The job: a spring conductor that opens a surge module's circuit when its varistor overheats. It is soldered down under tension and must let go when the solder melts at 138 °C.

Datum: the centre of the solder pad is y = 0, z = 0. x = 0 is the insulating surface round it, and the top of the solder is level with it.
- Pad: 10 mm along y, 4.5 mm along z.
- Fixed end: a brass strip with its front face at x = 1.21, from z = 15.8 to 24.4, for welding.
- Insulating slider: 1.2 mm thick, running at x = 0.1 to 1.3, and tapered to x = 0.25 to 1.15 at its leading edge. It waits with its edge at z = -3.5, pushed toward +z by 6 N. The leaf must hold it until the solder melts, then let it run to z = 8.5.
- Beside the leaf, parts of the slider pass at y = ±5.4.

It carries 10 kA surges (8/20 µs). We need 60,000 a year.

The leaf must conduct a surge, stay springy for years beside a warm varistor and then move once. Beryllium copper strip does all three. I stamp it 10 mm wide and 0.3 mm thick, which gives 3 mm² and leaves 0.4 mm to the slider on each side.

The foot covers the whole pad, 3.5 mm of it flat and the rest in the bends. Over the flat 35 mm² the slider's 6 N loads the solder with 0.17 MPa in shear. The foot is also pulled off the pad: the 45° toe turns the slider's push into up to 6 N of lift, and the leaf's own spring adds 6.3 N, as worked out below. That makes 0.35 MPa on average and more at the edges, so the solder's creep needs a test with both loads on. Past the foot the toe turns up at 45°. It catches the slider's edge, and later lets it slip under.

Between foot and root the leaf rises to x = 2.6, so the slider passes beneath with 1.3 mm to spare. The root is a flat of 4.5 mm for the weld.

The shape given is the soldered one. Free, the leaf stands 5° higher, which lifts the foot by 1.4 to 1.8 mm and only just clears the slider's 1.3 mm. The foot is soldered flat, so the 16 mm of leaf above it must take up the whole 5°, or 0.087 rad. That costs about 2 × 138,000 × 0.3 × 0.087/16 = 450 MPa, still within the 650 MPa or so at which the hard strip yields. With the strip's second moment of area of 0.0225 mm⁴, the leaf pulls at the solder with about 6 × 138,000 × 0.0225 × 0.087/16² = 6.3 N.

The model, in CadQuery:

```python
"""Disconnect leaf. Its foot is held down on the electrode by bismuth-tin solder that melts at 138 C.

The brief's datum lies at x = -0.605, y = 0, z = -9.75 here.
"""

import cadquery as cq

BRASS = 1.21
BED = -BRASS / 2  # insulating surface round the solder pad
CARRIER_Z = (6, 14.6)  # brass strip that the leaf is welded to
FUSE_T = 0.3
FUSE_R = 1
FUSE_W = 10
FUSE_RISE = 1.4
FUSE_FOOT = (-12, -7.5)
FUSE_KNEE = 8.2
TOE = 1.8


def bent(path, t, r):
    """Section of a strip that is bent along this middle line."""
    points = [cq.Vector(*p) for p in path]
    ways = [(b - a).normalized() for a, b in zip(points, points[1:])]
    left, right = [], []
    for p, a, b in zip(points, ways[:1] + ways, ways + ways[-1:]):
        out = cq.Vector(0, 0, 1).cross(a + b) * (t / 2 / (1 + a.dot(b)))
        radii = (0, 0) if a is b else (r, r + t) if a.cross(b).z > 0 else (r + t, r)
        left.append(((p + out).x, (p + out).y, radii[0]))
        right.append(((p - out).x, (p - out).y, radii[1]))
    return right + left[::-1]


FUSE_PATH = [(BED + FUSE_T / 2 + x, z) for x, z in (
    (BRASS, CARRIER_Z[1]), (BRASS, FUSE_KNEE + FUSE_RISE), (BRASS + FUSE_RISE, FUSE_KNEE),
    (BRASS + FUSE_RISE, FUSE_FOOT[1] + BRASS + FUSE_RISE), (0, FUSE_FOOT[1]), (0, FUSE_FOOT[0]), (TOE, FUSE_FOOT[0] - TOE))]

corners = bent(FUSE_PATH, FUSE_T, FUSE_R)
leaf = (
    cq.Workplane("XZ")
    .polyline([(x, z) for x, z, _ in corners])
    .close()
    .extrude(FUSE_W / 2, both=True)
)
for x, z, radius in corners:
    if radius:
        leaf = leaf.edges(cq.selectors.NearestToPointSelector((x, 0, z))).fillet(radius)

result = leaf
```
